Job: close the top of a robot's camera mast, let warm air out and carry a smoked, see-through dome.

Take the centre of the mast's top plate as datum, x toward the shelf. The plate is 152 (x) × 170 mm with 20 mm corners, and the cap rests on it, held by M3 threads at (−59, ±75) and (61, ±75). The mast's outline runs from x −89 to 90 and y ±130. Toward the ends its inner side draws in by 13 mm over the last 90 mm, with 25 mm corners, and its shelf side by 3 mm over the last 58, with 10 mm corners. The side covers stop 10 mm below the plate's top face and need 2 mm to grow.

The dome is 96 mm square with 2.5 mm walls, centred at (33, 0), and gets bonded on. A camera tower with a 76 × 48 mm foot stands through the cap inside it. Air rises past the plate's y edges. It's indoors, and we build 300 a year.

A shallow lid with a rounded edge suits thermoforming: at 300 a year a simple raised tool is enough, and the holes are routed afterwards. I use 3 mm ABS.

The cap follows the mast's outline and is 11 mm deep overall. Its inside lies flat on the plate, so its rim ends 8 mm below the plate's top face and leaves the covers their 2 mm. The rim has 3° of draft to come off the tool, and the upper edge is rounded to 8 mm.

The opening for the tower is 86 mm square. It clears the 76 mm foot by 5 mm at each end and leaves a 5 mm ledge under the dome's edge, twice the thickness of its wall, for the glue.

For the air there are six slots of 110 × 6 mm, three at each end. They start 91 mm from the centreline, beyond the plate's edge at 85, so the plate does not block them. Four 3.4 mm holes take the screws.

The model, in CadQuery:

```python
"""Mast cap, drawn in the robot's coordinates: the centre of the top plate's upper face lies at (194, 0, 1867)."""

from math import radians, tan
import cadquery as cq


def grid(xs, ys):
    return [(x, y) for x in xs for y in ys]


WALL = 3
CLEAR = {2: 2.4, 3: 3.4, 4: 4.5, 5: 5.5, 6: 6.6, 8: 9}  # ISO 273 medium
LENGTH = 600
HEIGHT = 2000
MAST_IN, MAST_OUT, MAST_DEPTH, MAST_TOP, CAP_H = 106, 283, 260, 1870, 11
MAST_LANDS, MAST_DRAFTS, MAST_RADII = (40, 72), (8, 3), (25, 10)  # inner face, scanning face
LAND_DRAFT = 1.1
VENT, VENTS = (110, 6), grid((196,), (-116, -105, -94, 94, 105, 116))  # in the mast's cap
TOP_X = 227
TOP_W = 96
CAP_SCREWS = grid((135, 255), (-75, 75))


def level(z):
    return cq.Workplane("XY", origin=(0, 0, z))


def between(low, high):
    """The space between two heights."""
    return level(low).rect(2 * LENGTH, 2 * LENGTH).extrude(high - low)


def land_x(face, y):
    """The outside of the mast's inner face (0) or scanning face (1), so far from the seam."""
    rise = (MAST_LANDS[face] - y) * tan(radians(LAND_DRAFT))
    return MAST_OUT + rise if face else MAST_IN - rise


def mast_plan(z, inset):
    """The mast's section: nearly flat lands at the seam, drafted flanks, round corners."""
    half = MAST_DEPTH / 2
    inner, outer = ((half - land) * tan(radians(draft)) for land, draft in zip(MAST_LANDS, MAST_DRAFTS))
    points = [(MAST_IN, -MAST_LANDS[0]), (MAST_IN + inner, -half), (MAST_OUT - outer, -half), (MAST_OUT, -MAST_LANDS[1])]
    outline = [(land_x(0, 0), 0), *points, (land_x(1, 0), 0), *[(x, -y) for x, y in points[::-1]]]
    wire = cq.Wire.makePolygon([cq.Vector(x, y, z) for x, y in outline], close=True)
    for (x, _), r in zip(points[1:3], MAST_RADII):
        wire = wire.fillet2D(r, [v for v in wire.Vertices() if abs(v.X - x) < 0.01])
    return wire.offset2D(-inset, "intersection")[0]


def cap_skin(inset):
    low, high, slope = MAST_TOP - CAP_H - 20 - inset, MAST_TOP - inset, tan(radians(3))
    plans = [mast_plan(z, inset + (z - MAST_TOP + CAP_H) * slope) for z in (low, high)]
    skin = cq.Workplane(obj=cq.Solid.makeLoft(plans, True))
    return skin.faces(">Z").edges().fillet(8 - inset)


def cap_opening():
    return (
        level(MAST_TOP)
        .center(TOP_X, 0)
        .rect(TOP_W - 10, TOP_W - 10)
        .extrude(-WALL - 1)
        .edges("|Z")
        .fillet(13)
    )


# the fans' air leaves here after it has passed the lamps
vents = level(MAST_TOP).pushPoints(VENTS).slot2D(*VENT).extrude(-WALL)
screw_holes = level(MAST_TOP).pushPoints(CAP_SCREWS).circle(CLEAR[3] / 2).extrude(-WALL)

result = (
    cap_skin(0)
    .cut(cap_skin(WALL))
    .intersect(between(MAST_TOP - CAP_H, HEIGHT))
    .cut(cap_opening())
    .cut(vents)
    .cut(screw_holes)
)
```
